The rear cover of a cabinet slides off backwards past a fixed column, which leaves a notch in its top. Design the piece that closes the notch and carries an emergency stop.

Datum: middle of the column's front face, level with the rear cover's top edge where it meets the front cover.
- The notch is 67.5 mm wide. The front cover comes no nearer to the column than 67 mm.
- The column has two M5 rivet nuts, 16 mm either side of the middle, 20 mm down.
- The stop's post stands 33 mm ahead of the column. It has four M4 threads underneath, 44 mm apart across and 42 mm front to rear.
- Two leads rise into the post and must not chafe.
- Users slap the button: take 100 N downward.
- The rear cover must still come off without touching this piece.
- 150 a year; it shows, in the covers' white.

Since the rear cover has to leave freely, the piece hangs on the column alone. An angle in 2.28 mm steel does it: a level leg 65 mm long and a leg 31 mm down the column, with two 5.5 mm holes for the M5 screws.

The slap acts 33 mm from the column and bends the sheet with 3,300 N mm. At the two screw holes 54.5 mm of width remains, with a section modulus of 47 mm³, so the stress is 70 MPa, well within mild steel.

The width leaves 1 mm on each side of the notch, and the front edge clears the front cover by at least 2 mm. The top lies 2 mm below the datum.

Four 4.5 mm holes take the post's screws from below. Between them a 25 mm hole takes a snap-in bush for the leads. Laser and one bend need no tool of their own; powder coat gives the white.

The model, in CadQuery:

```python
"""Housing filler. Closes the notch by which the rear housing comes off the column, and carries the post of the emergency stop.

The origin is on the floor under the cabinet, Y runs to the rear and Z up; the brief's datum lies at (0, 264, 775)."""

import cadquery as cq

CLEAR = {2: 2.4, 2.5: 2.9, 3: 3.4, 4: 4.5, 5: 5.5, 6: 6.6, 8: 9}  # ISO 273, medium
SHEET, BEND_R = 2.28, 2.5
FLANK_TOP = 775
SPLIT_Y = 197
HOUSING_GAP = 1
STOP_Y = 231
STOP_PITCH = (44, 42)
COLUMN = (63.5, 38.1)
COLUMN_Y = 264
FILLER_Z, FILLER_H, FILLER_SCREWS = FLANK_TOP - 2, 30, [(x, FLANK_TOP - 20) for x in (-16, 16)]
GROMMET = (25, 22, 28)

front = SPLIT_Y + 2 * HOUSING_GAP
bottom = FILLER_Z - SHEET / 2 - FILLER_H
y, z = COLUMN_Y - SHEET, FILLER_Z - SHEET  # inner corner of the bend

filler = (
    cq.Workplane("YZ")
    .polyline([
        (front, FILLER_Z),
        (COLUMN_Y, FILLER_Z),
        (COLUMN_Y, bottom),
        (y, bottom),
        (y, z),
        (front, z),
    ])
    .close()
    .extrude((COLUMN[0] + 2) / 2, both=True)
)
filler = filler.edges(cq.selectors.NearestToPointSelector((0, COLUMN_Y, FILLER_Z))).fillet(BEND_R + SHEET)
filler = filler.edges(cq.selectors.NearestToPointSelector((0, y, z))).fillet(BEND_R)

filler = (
    filler
    .copyWorkplane(cq.Workplane("XZ", origin=(0, COLUMN_Y, 0)))
    .pushPoints(FILLER_SCREWS)
    .circle(CLEAR[5] / 2)
    .cutBlind(SHEET)
    .copyWorkplane(cq.Workplane("XY", origin=(0, STOP_Y, FILLER_Z)))
    .pushPoints([(0, 0)])
    .hole(GROMMET[0], SHEET)
    .rarray(*STOP_PITCH, 2, 2)
    .hole(CLEAR[4], SHEET)
)

result = filler
```
